- Job: bridge the gap between a robot's frame plate and its body shell, so that dirt from the castors below stays out of the electronics above.
- Datum: centreline, at the foot of the frame's ramp; y rearward, z up.
- Frame: a 45-degree ramp rises to a level floor at z = 113, which ends at y = 238 and x = ±208. Foam tape, 9 x 3 mm, lies along its outer edges and should be squeezed to 2 mm.
- The frame's plate is 4 mm thick, below these faces. From y = -10 to 24 it is notched to x = ±190, to make room for the shell's lips. Down the ramp the tape runs inward, to x = 191 to 200 at the notch. The frame's top plate, which the shell passes on its way down, reaches x = ±186.
- Shell sides: inner faces at x = ±210 at z = 2, sloping out to ±242 at z = 171. Their lower edge climbs at 45 degrees from y = 20, z = 2.
- Each side has an inward lip, top at z = 2, x = 191 to 210, ending at y = 20.
- Shell tail: inner face at y = 242 at z = 68, leaning to 268 at z = 200.
- It belongs to the shell, which is of aluminium sheet and is lowered onto the frame.
- Quantity: 100 a year.

The shell comes down onto the tape, so the liner must be a continuous border that presses on it everywhere at once. One U-shaped blank of 2 mm 5052 gives that without joints, and it can be welded to the aluminium shell.

Its level part lies at z = 115, 2 mm above the floor, and overlaps the plate by the tape's full 9 mm. From there it reaches out to the sides and the tail, with 0.1 mm left for the weld.

At the crest of the ramp both arms bend down 45 degrees and run parallel to it, again 2 mm off, so the tape is squeezed equally on slope and floor. At y = 20 each arm bends once more and drops upright to the lip, to close the last opening. The outer corner of each foot is cut off at 45 degrees. That makes four bends in all.

The feet alone don't close that opening: between the underside of the notched ramp, the lip and each foot, they leave a triangle of about 10 x 10 mm, which would let dirt through into the electronics. So each foot gets a block of soft closed-cell foam, cut to fit round the inner edges of foot and lip and glued to both once the shell is welded and painted. It reaches from y = -12 to 24, from z = -2 to 27, and from x = 188 to 200, so that the floor and the notch's long edge press 2 mm into it. On the way down it passes the frame's top plate with 2 mm to spare.

The part in CadQuery (millimetres):

```python
"""Rear liner. The brief's datum lies at y = 30, z = 84 in this program."""

import math
import cadquery as cq

SKIN = 2
WAIST_X = 242
WAIST_Z = 255
SKIRT_X = 210
SKIRT_Z = 86
SKIRT_REAR = 50
TAIL_Y, TAIL_TOP, TAIL_LOW_Y, TAIL_LOW = 298, 284, 272, 152
WELL_FOOT = 89
SEAL, SEAL_SQUEEZED = (9, 3), 2  # foam tape between the base plate and the liner that closes the shell's rear half
FLANGE = 19  # width of the lip on each shell side
SEAM = 0.15  # half the gap where two flanges of one sheet meet
FLOOR_Z = 84
BASE_X = 208
RAMP_Y = 30
REAR_FLOOR_Z = 197
BASE_REAR = 268


def flank(x0, z0, x1, z1):
    """Where a slanted face stands at a height."""
    return lambda z: x0 + (x1 - x0) * (z - z0) / (z1 - z0)


def both_sides(corners):
    return corners + [(-x, y) for x, y in corners][::-1]


side_x = flank(SKIRT_X, SKIRT_Z, WAIST_X, WAIST_Z)
tail_y = flank(TAIL_LOW_Y, TAIL_LOW, TAIL_Y, TAIL_TOP)


def make_rear_liner():
    """Closes the bay against the castors, from the base plate to sides and tail; its feet come down to the skirt's lips.
    A foam block, glued to each foot after painting, closes the corner under the ramp."""
    z = REAR_FLOOR_Z + SEAL_SQUEEZED
    ahead = RAMP_Y - FLOOR_Z - SEAL_SQUEEZED * math.sqrt(2)
    in_x, in_y, foot_z = BASE_X - SEAL[0], BASE_REAR - SEAL[0], SKIRT_REAR - ahead
    out_y = tail_y(z) - 0.1
    foot_x = SKIRT_X - FLANGE
    leg_in = flank(foot_x, foot_z, in_x, z)

    def out_x(height):
        return side_x(height) - 0.1

    # Both bends turn 45 degrees, to an inside radius of one thickness
    setback = SKIN * math.tan(math.radians(45 / 2))
    crest_y = z + ahead + setback
    leg_top, leg_low = z - setback / math.sqrt(2), foot_z + setback / math.sqrt(2)
    foot_top = foot_z - setback

    # Border round the rear floor's edge
    border = (
        cq.Workplane("XY", origin=(0, 0, z))
        .polyline(both_sides([(in_x, in_y), (in_x, crest_y), (out_x(z), crest_y), (out_x(z), out_y)]))
        .close()
        .extrude(SKIN)
    )

    # Leg down the side of the ramp
    ramp = cq.Plane(origin=(0, SKIRT_REAR, foot_z), xDir=(1, 0, 0), normal=(0, -1, 1))
    low, high = (leg_low - foot_z) * math.sqrt(2), (leg_top - foot_z) * math.sqrt(2)
    leg = (
        cq.Workplane(ramp)
        .polyline([(leg_in(leg_low), low), (out_x(leg_low), low), (out_x(leg_top), high), (leg_in(leg_top), high)])
        .close()
        .extrude(SKIN)
    )

    # Foot, upright behind the skirt's lip
    toe, sole = out_x(WELL_FOOT), SKIRT_Z + 2 * SEAM
    foot = (
        cq.Workplane("XZ", origin=(0, SKIRT_REAR, 0))
        .polyline([
            (foot_x, foot_top),
            (foot_x, sole),
            (toe - WELL_FOOT + sole, sole),
            (toe, WELL_FOOT),
            (out_x(foot_top), foot_top),
        ])
        .close()
        .extrude(SKIN)
    )

    # Bends at the leg's two ends
    upper_bend = (
        cq.Workplane("XZ", origin=(0, crest_y, 0))
        .moveTo(in_x, z)
        .rect(out_x(leg_top) - in_x, SKIN, centered=False)
        .revolve(45, (0, z - SKIN), (1, z - SKIN))
    )
    lower_bend = (
        cq.Workplane("XY", origin=(0, 0, foot_top))
        .moveTo(leg_in(leg_low), SKIRT_REAR - SKIN)
        .rect(out_x(foot_top) - leg_in(leg_low), SKIN, centered=False)
        .revolve(45, (0, SKIRT_REAR + SKIN), (-1, SKIRT_REAR + SKIN))
    )

    side = leg.union(upper_bend).union(lower_bend).union(foot)
    return border.union(side).union(side.mirror("YZ"))


result = make_rear_liner()
```
